A driven, steered wheel of a container vehicle turns on this fixed, hollow axle. Distances run outward from the steering axis. The steering knuckle ends at 120 mm, with a 200 mm bore 16 mm deep and twelve M20 threads on a 256 mm circle. Two taper roller bearings of 180 mm bore have their outer faces at 225 and 457 mm; a seal runs on 200 mm diameter from 208 mm on. A drive shaft passes through the middle: it needs a bush for its 80 mm journal from 118 to 178 mm, and a 120 × 12 mm seal at the inner end. A gear plate on the outer end, at 461 mm, brings 16 kN m of torque. The wheel presses with 230 kN at 350 mm, and cornering adds up to 58 kN sideways at the road, 800 mm below. 160 a year.

With a 290 mm flange on a 180 mm shaft, bar stock would weigh about 185 kg for a part of some 60 kg. I have it drop-forged and pierced in 42CrMo4, quenched and tempered, then turned, drilled and ground on the bearing seats.

The wheel's load falls almost midway between the bearings. At the step at 225 mm it bends the spindle with 230 × 0.125 = 29 kN m, and cornering adds 58 × 0.8 = 46. On 180 mm outside and 100 mm bore that makes 145 MPa. The fillet there is only 2 mm, to clear the bearing, so I want this strong steel.

The flange is 30 mm thick and centred by a 15 mm pilot. Inside, the bore steps from 120 mm for the seal to 90 for the bush and 100 beyond it. The outer face has six M20 threads, 45 mm deep, on a 140 mm circle, and between them six 16 mm dowel holes. The dowels take the torque, 38 kN each.

The part in CadQuery (millimetres):

```python
"""Spindle."""

from math import radians, tan
import cadquery as cq

KNUCKLE_FACE = 120
PILOT_D, PILOT_L = 200, 15
SPINDLE_FLANGE_D = 290
SPINDLE_FLANGE_T = 30
SPINDLE_PCD = 256
SPINDLE_BOLTS = 12
SPINDLE_BORE = 100
BELL_BUSH_D = 90
BELL_BUSH_L = 60
BELL_BUSH_Z = 118
BELL_FLANGE = (110, 5)
BELL_ROOM = BELL_BUSH_Z + BELL_BUSH_L - 2
BELL_SEAL = (100, 120, 12)  # DIN 3760
SEAL_D = 200
SEAL_FILLET = 10
SPINDLE_FILLET = 2
BEARING_BORE = 180
INNER_BEARING = 225
SPINDLE_END = 461
TOOTHED_PCD = 140
TOOTHED_BOLTS = 6
TOOTHED_TAPPED = 45
DOWEL_D = 16
DOWEL_HOLE = 25
PITCH = {20: 2.5}
CLEAR = {20: 22}
TAP_DRILL = {20: 17.5}


def tapped_hole(size, depth):
    """A blind thread, drilled three pitches deeper."""
    core, floor = TAP_DRILL[size] / 2, depth + 3 * PITCH[size]
    half = [(0, 0), (size / 2, 0), (size / 2, -depth), (core, -depth), (core, -floor), (0, -floor - core / tan(radians(59)))]
    return cq.Workplane("XZ").polyline(half).close().revolve(360, (0, 0, 0), (0, 1, 0)).val()


back, face, step = KNUCKLE_FACE - PILOT_L, KNUCKLE_FACE + SPINDLE_FLANGE_T, BELL_BUSH_Z + BELL_FLANGE[1]
pilot, seat, mouth = PILOT_D / 2 - 0.05, BEARING_BORE / 2, BELL_SEAL[1] / 2

spindle = (
    cq.Workplane("XZ")
    .moveTo(mouth + 1, back)
    .lineTo(pilot - 1, back)
    .lineTo(pilot, back + 1)
    .lineTo(pilot, KNUCKLE_FACE)
    .lineTo(SPINDLE_FLANGE_D / 2, KNUCKLE_FACE)
    .lineTo(SPINDLE_FLANGE_D / 2, face)
    .lineTo(SEAL_D / 2 + SEAL_FILLET, face)
    .tangentArcPoint((SEAL_D / 2, face + SEAL_FILLET), relative=False)
    .lineTo(SEAL_D / 2, INNER_BEARING - 2)
    .lineTo(SEAL_D / 2 - 1, INNER_BEARING)
    .lineTo(seat + SPINDLE_FILLET, INNER_BEARING)
    .tangentArcPoint((seat, INNER_BEARING + SPINDLE_FILLET), relative=False)
    .lineTo(seat, SPINDLE_END - 1)
    .lineTo(seat - 1, SPINDLE_END)
    .lineTo(SPINDLE_BORE / 2, SPINDLE_END)
    .lineTo(SPINDLE_BORE / 2, BELL_ROOM)
    .lineTo(BELL_BUSH_D / 2, BELL_ROOM)
    .lineTo(BELL_BUSH_D / 2, step)
    .lineTo(mouth, step)
    .lineTo(mouth, back + 1)
    .close()
    .revolve(360, (0, 0, 0), (0, 1, 0))
)

flange_face = cq.Workplane("XY", origin=(0, 0, face))
end_face = cq.Workplane("XY", origin=(0, 0, SPINDLE_END))
thread = tapped_hole(20, TOOTHED_TAPPED)

spindle = (
    spindle.copyWorkplane(flange_face)
    .polarArray(SPINDLE_PCD / 2, 15, 360, SPINDLE_BOLTS)
    .hole(CLEAR[20], SPINDLE_FLANGE_T)
    .copyWorkplane(end_face)
    .polarArray(TOOTHED_PCD / 2, 15, 360, TOOTHED_BOLTS)
    .cutEach(lambda loc: thread.moved(loc))
    .copyWorkplane(end_face)
    .polarArray(TOOTHED_PCD / 2, -15, 360, TOOTHED_BOLTS)
    .hole(DOWEL_D, DOWEL_HOLE)
)

result = spindle
```
